Two rollers and a pawl lie loose in the sole of a toy's foot until this part shuts them in. Take x rearward, y from the rollers' midline and z from the floor. Two 3 mm axles lie at x = −44 and 26, z = 10 mm, and a 2 mm pawl pin at x = −31, z = 18.5 mm. All are 20 mm long, in half-round seats open upward. The rollers are 20 mm across and 15.6 mm wide. The pawl reaches 13.5 mm forward of its pin, lifts 4° in use and must stop at 10°; its back rises from 2 mm above the pin to 3.5 mm at 12.5 mm forward. Bosses for 2.6 mm screws end at z = 10 mm, at x = −21.5 and 11.5 mm. The sole's floor is at z = 3 mm. From x = −23.5 to 10 mm a neighbour's plate, on one side only and from 10.7 mm off the midline, leaves 12 mm of height, as does its 6 mm boss, which crosses the tray at x = −11 mm; above the screws the room is free up to z = 14 mm. Each roller pushes up with 14 N. Yearly need: 200,000.

Because the seats open upward, the floor's push on the rollers lifts the axles out of them. This cover is therefore a load-bearing part as well as a lid.

It is an ABS tray, 1.5 mm thick. Half-round grooves close over the last 2 mm of each axle end, and the 20.2 mm inner width keeps the pins from wandering. Windows 16.2 mm wide let the rollers through.

The front axle is 22.5 mm from its screw: 14 × 22.5 = 315 N mm. The two side walls, 1.5 mm thick and 7.9 mm high, carry that at about 10 MPa.

Over the pawl the tray steps up into a hood. Its roof is 4.2 mm above the pin and ends 7 mm forward of it, where the pawl's back meets it at 10° of lift. Between the screws the top stays at 11.5 mm. All openings face up or down, so the mould needs no slides.

The part in CadQuery (millimetres):

```python
"""Roller cover. Screwed on the sole, it shuts axles and pawl pin in their seats, and its hood keeps the pawl from falling over.."""

import math
import cadquery as cq

THIN = 1.5
BORE_DRAFT = 0.6
PLAY = 0.1  # a side, between mouldings that are fixed to each other
RUN = 0.3  # between mouldings that move
CLEAR = 2.9
ROLLER_X = (-44, 26)
ROLLER_D = 20
ROLLER_W = 15.6
AXLE_D = 3
AXLE_L = 20
PIN_D = 2
PAWL_AT = (13, 8.5)  # from the front axle
AXLE_Z = ROLLER_D / 2
PAWL_X, PAWL_Z = ROLLER_X[0] + PAWL_AT[0], AXLE_Z + PAWL_AT[1]
FOOT_PINS = [(x, AXLE_Z, AXLE_D) for x in ROLLER_X] + [(PAWL_X, PAWL_Z, PIN_D)]  # x, z, diameter
HOOD_REACH = 7
HOOD_HIGH = 4.2
COVER_SCREWS, COVER_LOW = (-21.5, 11.5), 3.6


def tan(degrees):
    return math.tan(math.radians(degrees))


def blade(x, top, wide, thick):
    """A block from top down to z = 0, wide by thick at its top, that widens on its way down by the draft."""
    grow = top * tan(BORE_DRAFT)
    return (
        cq.Workplane("XY", origin=(x, 0, top))
        .rect(wide, thick)
        .workplane(offset=-top)
        .rect(wide + 2 * grow, thick + 2 * grow)
        .loft(ruled=True)
    )


def roller_box(grow=0.0):
    """The inside of the roller cover: a tray with a groove for each pin, and a stepped hood over the pawl."""
    hood = (PAWL_X - HOOD_REACH + THIN, PAWL_X + 4)

    def tier(ends, top, wide, less=0.0):
        return blade(sum(ends) / 2, top + grow, ends[1] - ends[0] + 2 * (grow - less), wide + 2 * grow)

    box = tier((ROLLER_X[0] - ROLLER_D / 2 - 1, ROLLER_X[1] + ROLLER_D / 2 + 1), AXLE_Z, 30)
    box = box.union(tier(hood, PAWL_Z, 30, -PLAY))
    for x, z, d in FOOT_PINS:
        box = box.union(cq.Workplane("XZ", origin=(x, 15, z)).circle(d / 2 + PLAY / 2 + grow).extrude(30))
    box = box.intersect(tier((-70, 70), PAWL_Z + PIN_D, AXLE_L + 2 * PLAY))
    return box.union(tier(hood, PAWL_Z + HOOD_HIGH, ROLLER_W + 2 * RUN))


def cover_windows():
    """Where the rollers pass the cover; the front one also opens the hood for the pawl's blade."""
    tops = (PAWL_Z + HOOD_HIGH, AXLE_Z + AXLE_D + 1)
    return [blade(x, top, ROLLER_D + 1, ROLLER_W + 2 * RUN) for x, top in zip(ROLLER_X, tops)]


cover = roller_box(THIN).cut(cq.Workplane("XY").box(200, 80, 2 * COVER_LOW))
cover = cover.cut(roller_box())
for window in cover_windows():
    cover = cover.cut(window)
screw_holes = (
    cq.Workplane("XY")
    .pushPoints([(x, 0) for x in COVER_SCREWS])
    .circle(CLEAR / 2)
    .extrude(3 * AXLE_Z)
)

result = cover.cut(screw_holes)
```
